- Holds a rubber cable grommet over the hollow swing axis of a robot. Fifteen cables and hoses come up through it and twist by half a turn each way below.
- Datum: the swing axis.
- Supports: two pillars with M6 threads in their tops, 80 mm to each side of the axis.
- Grommet: 80 mm neck, centred on the axis, with a lip 91 mm across. A clamp band is drawn tight behind the plate; the grommet is made for a 3 mm plate.
- A motor's flat side stands 60 mm from the axis, parallel to the line of the pillars.
- Fitters remove it to lift out that motor.
- Dry inside, 400 a year.

The cables load this plate with their weight and some twist, so flat 3 mm S235 is enough, and that is the thickness the grommet wants. It is laser-cut, deburred and zinc-plated.

An 80 mm hole takes the grommet's neck. The plate is 110 mm wide, which leaves 15 mm of metal beside the hole. That supports the 91 mm lip all round and still clears the motor by 5 mm.

Lengthwise it is 182 mm, so each 6.6 mm screw hole has 11 mm from its centre to the end, which leaves 7.7 mm of metal. Two screws on pillars 160 mm apart resist the twist, and are all the fitter has to undo. The corners are rounded to 20 mm to spare cables and hands.

The part in CadQuery (millimetres):

```python
"""Harness bridge. Stands on two pillars over the swing tube, and carries the head's grommet."""

import cadquery as cq

METRIC = {3: (0.5, 3.4, 5.5, 2.5), 4: (0.7, 4.5, 7, 3), 5: (0.8, 5.5, 8.5, 4), 6: (1, 6.6, 10, 5), 8: (1.25, 9, 13, 6), 10: (1.5, 11, 16, 8),
          12: (1.75, 13.5, 18, 10), 16: (2, 17.5, 24, 14), 20: (2.5, 22, 30, 17)}
SWING_BORE = 88
COVER_THICK = 3
GROMMET_HOLE = 80
BRIDGE_R = 80

plate = (
    cq.Workplane("XY")
    .rect(SWING_BORE + 22, 2 * BRIDGE_R + 22)
    .extrude(COVER_THICK)
    .edges("|Z")
    .fillet(20)
    .faces(">Z")
    .workplane(origin=(0, 0, 0))
    .hole(GROMMET_HOLE)
    .pushPoints([(0, -BRIDGE_R), (0, BRIDGE_R)])
    .hole(METRIC[6][1])
)

result = plate
```
